This crank takes the tie rod's push and turns the second jaw of a bag gripper. It sits in a tight corner. Measure outward from the shaft's shoulder, and from the shaft's axis.

Its seat is 19.97 mm in diameter and 45.3 mm long, with a 6 × 6 × 36 mm key whose top is 12.5 mm from the axis. The tie rod's M12 bolt comes from the shoulder's side, 57 mm from the axis and 112° anticlockwise of the key, seen from outside. Its spacer bears in the shoulder's plane, and the bolt reaches 16 mm past it.

An air cylinder swings on the same shaft. From 21.5 mm outward its body comes within 19 mm of the axis, and its eye begins at 45.5 mm.

The tie rod pushes with up to 1.97 kN, which gives 90 N m. It must run without play and come off for repair, in corrosive dust. We make 24 a year.

The cylinder's body sets the shape. The arm is a 19.05 mm plate against the shoulder, which passes behind the body with 2.4 mm to spare. Beyond it the hub shrinks to a 32 mm boss, 3 mm clear of the body, and runs on to 44 mm so that the whole key is covered.

A nut on the tie bolt would stand in the cylinder's way. The eye is threaded M12 instead, and the bolt ends inside the plate with 16 mm of thread.

I mill it from 7075-T6, for that thread and for the key's sides. With all 90 N m on the key, 9 kN over 36 × 2.5 mm is 100 MPa. The finish is anodised.

To take out the play, a 1.6 mm slit runs the full length of the hub on the side away from the arm. An M8 screw across it, 16.5 mm from the axis, closes it. The screw lies in the plate, where the 25 mm hub radius has room for it.

The part in FreeCAD (millimetres):

```python
"""Crank."""

import math

import FreeCAD as App
import Part
from FreeCAD import Vector

SEAT_D = 20
KEY_W = 6
KEYWAY_TO = 12.8
OPEN = 35  # the key's angle from level when the jaw is open
LEVER_T = 19.05
CRANK_ARM, CRANK_ANGLE = 57, 147  # the arm's length, and its angle from level when the jaw is open; closed, it stands nearly square to the tie rod
HUB_R = 25
TIE_R = 16
BOSS_L, CRANK_BOSS_D = 25, 32  # the boss stands on the plate's outer face
CLAMP_AXIS, CLAMP_SEAT, CLAMP_HEAD_D = 16.5, 10, 14  # an M8 screw draws the slit hub tight on the shaft
CRANK_SLIT = 1.6
CLEAR = {4: 4.5, 5: 5.5, 6: 6.6, 8: 9, 10: 11}
LEAD_IN = 0.5
X, Y, Z = Vector(1, 0, 0), Vector(0, 1, 0), Vector(0, 0, 1)


def polar(r, angle):
    return r * math.cos(math.radians(angle)), r * math.sin(math.radians(angle))


PIVOT_TURN = OPEN
CRANK_KEYWAY = PIVOT_TURN - CRANK_ANGLE


def web(eye, r):
    """Corners of the web whose edges touch the hub and an eye of radius r."""
    toward = math.degrees(math.atan2(eye.y, eye.x))
    spread = math.degrees(math.acos((HUB_R - r) / eye.Length))
    right, left = Vector(*polar(1, toward - spread)), Vector(*polar(1, toward + spread))
    return [right * HUB_R, eye + right * r, eye + left * r, left * HUB_R]


def lever_outline(eye, r):
    a, b, c, d = web(eye, r)
    return Part.Face(Part.Wire([
        Part.LineSegment(a, b).toShape(),
        Part.Arc(b, eye + X * r, c).toShape(),
        Part.LineSegment(c, d).toShape(),
        Part.Arc(d, X * -HUB_R, a).toShape(),
    ]))


height = LEVER_T + BOSS_L
eye = Vector(CRANK_ARM, 0, 0)

plate = lever_outline(eye, TIE_R).extrude(Z * LEVER_T)
# the seams of the boss and the bore lie on -X, where the slit takes them away
boss = Part.makeCylinder(CRANK_BOSS_D / 2, BOSS_L, Z * LEVER_T).rotated(Vector(), Z, 180)
part = plate.fuse(boss)

# shaft seat with its lead-in
seat = Part.Face(Part.makePolygon([
    Vector(0, 0, 0),
    Vector(-SEAT_D / 2 - LEAD_IN, 0, 0),
    Vector(-SEAT_D / 2, 0, LEAD_IN),
    Vector(-SEAT_D / 2, 0, height),
    Vector(0, 0, height),
    Vector(0, 0, 0),
])).revolve(Vector(), Z, 360)
part = part.cut(seat)

keyway = Part.makeBox(KEYWAY_TO, KEY_W, height, Vector(0, -KEY_W / 2, 0))
part = part.cut(keyway.rotated(Vector(), Z, CRANK_KEYWAY))

part = part.cut(Part.makeCylinder(12 / 2, LEVER_T, eye))

# clamp screw: head, clearance with a drilled end, and the hole on through the hub
clamp = Vector(-CLAMP_AXIS, CLAMP_SEAT, LEVER_T / 2)
clear_d, clear_l = CLEAR[8], CLAMP_SEAT - 1
part = part.cut(Part.makeCylinder(CLAMP_HEAD_D / 2, HUB_R, clamp, Y))
part = part.cut(Part.makeCylinder(clear_d / 2, clear_l, clamp, -Y))
part = part.cut(Part.makeCone(clear_d / 2, 0, 0.3 * clear_d, clamp - Y * clear_l, -Y))
part = part.cut(Part.makeCylinder(8 / 2, CLAMP_SEAT + HUB_R, clamp, -Y))

slit = Part.makeBox(2 * HUB_R, CRANK_SLIT, height, Vector(-2 * HUB_R, -CRANK_SLIT / 2, 0))
result = part.cut(slit)
Part.show(result)
```
